In a sprung vacuum gripper, this block joins the suction cup to the sliding stem and splits the air to two hoses. Heights are from the face on which the cup's top rests, upward.

- Cup, below: elastic aperture 8 mm across and 5 mm deep, then an 11 mm pocket down to 12.5 mm. It must seal and stay on at 60 N.
- Stem, above: solid, M5 × 0.5 foot 6 mm long, shoulder at 13 mm. Anaerobic thread locker fixes the foot and seals its thread.
- Spring: 8.4 mm inside, 9.5 mm outside, standing at 9 mm and kept central.
- A bushing with an 8 mm end strikes the block at 13 mm with up to 100 N.
- Two opposed hose fittings at 4.5 mm: M5 × 0.8 studs reaching 4 mm in, each sealed by a washer under a 6 mm hexagon. Sealing faces at most 15 mm apart.
- Air way at least 2.5 mm.
- 20,000 a year.

Hexagon bar gives the two opposed sealing faces without milling, so the block is turned from 12 mm brass bar and then cross-drilled and tapped in a jig. At 12 mm across flats the two studs end 4 mm apart, and the 3 mm air bore rises between them.

The stem's foot ends at 13 − 6 = 7 mm, exactly the top of the M5 cross hole, so it plugs the socket without blocking the ports. The socket is threaded 6.8 mm deep and drilled a little deeper, which lets the foot reach its shoulder.

An 8 mm collar, 4 mm high, does three jobs: it centres the spring, takes the upper part of the stem's thread, and meets the bushing.

Below, the 9 mm spigot stretches the cup's aperture by an eighth. Its 11.5 mm bead has a square upper face to hold the cup, and a long taper to the nose to ease it on.

The model, in CadQuery:

```python
"""Side block. Air rises through the spigot into the tapped cross hole, between the two barbs' ends; the solid stem plugs the socket."""

import math
import cadquery as cq

M5 = 5
M5_SINK_D = 5.2
FINE_DRILL = 4.5
BLOCK_AF = 12
BLOCK_H = 9
BLOCK_FACE_D = 13
SEAT_D = 8  # centres the spring, takes the stem's foot, and ends the stroke
SEAT_H = 4
SEAT_Z = BLOCK_H + SEAT_H
SEAT_EDGE = 0.2
EDGE = 0.3
SPIGOT_D = 9  # stretches the cup's aperture by an eighth, which seals it
SPIGOT_L = 9
SHANK_L = 5
CATCH_D = 11.5  # the bead that holds the cup
CATCH_LAND = 1
NOSE_D = 7
AIR_D = 3
PORT_Z = BLOCK_H / 2
SOCKET_THREAD_L = 6.8
SOCKET_DRILL_L = 7.6
PORTS = [">Y", "<Y"]  # on two opposed flats of the side block


def turned(outline):
    """The solid turned from the half section between the axis and these (diameter, z) corners."""
    points = [(0, outline[0][1]), *[(d / 2, z) for d, z in outline], (0, outline[-1][1])]
    return cq.Workplane("XZ").polyline(points).close().revolve(360, (0, 0), (0, 1))


def corners_off(across_flats, height, face_d, angle=45):
    """Outline that chamfers a hexagon's corners, down to face_d at both ends."""
    clear_d = 1.2 * across_flats
    rise = (clear_d - face_d) / 2 * math.tan(math.radians(angle))
    return [(face_d, 0), (clear_d, rise), (clear_d, height - rise), (face_d, height)]


def spigot_outline():
    """From the spigot's nose up to the block."""
    return [(NOSE_D, -SPIGOT_L), (CATCH_D, -SHANK_L - CATCH_LAND), (CATCH_D, -SHANK_L), (SPIGOT_D, -SHANK_L), (SPIGOT_D, 0)]


def seat_outline():
    """From the block up to the seat's top."""
    return [(SEAT_D, BLOCK_H), (SEAT_D, SEAT_Z - SEAT_EDGE), (SEAT_D - 2 * SEAT_EDGE, SEAT_Z)]


def block_blank():
    """Spigot, hexagon and spring seat, with the air bore and the stem's tapped socket; the hexagon stands on z = 0."""
    outline = [*spigot_outline(), *corners_off(BLOCK_AF, BLOCK_H, BLOCK_FACE_D), *seat_outline()]
    return (
        cq.Workplane("XY")
        .workplane(offset=-SPIGOT_L)
        .polygon(6, BLOCK_AF / math.cos(math.radians(30)))
        .extrude(SPIGOT_L + SEAT_Z)
        .intersect(turned(outline))
        .faces("<Z").workplane(origin=(0, 0, 0))
        .cskHole(AIR_D, AIR_D + 2 * EDGE, 90, SPIGOT_L + SEAT_Z)
        .faces(">Z").workplane(origin=(0, 0, 0))
        .hole(FINE_DRILL, SOCKET_DRILL_L)
        .faces(">Z").workplane(origin=(0, 0, 0))
        .cskHole(M5, M5_SINK_D, 90, SOCKET_THREAD_L)
    )


block = block_blank()
for port in PORTS:
    block = block.faces(port).workplane(origin=(0, 0, PORT_Z)).cskHole(M5, M5_SINK_D, 90, BLOCK_AF)

result = block
```
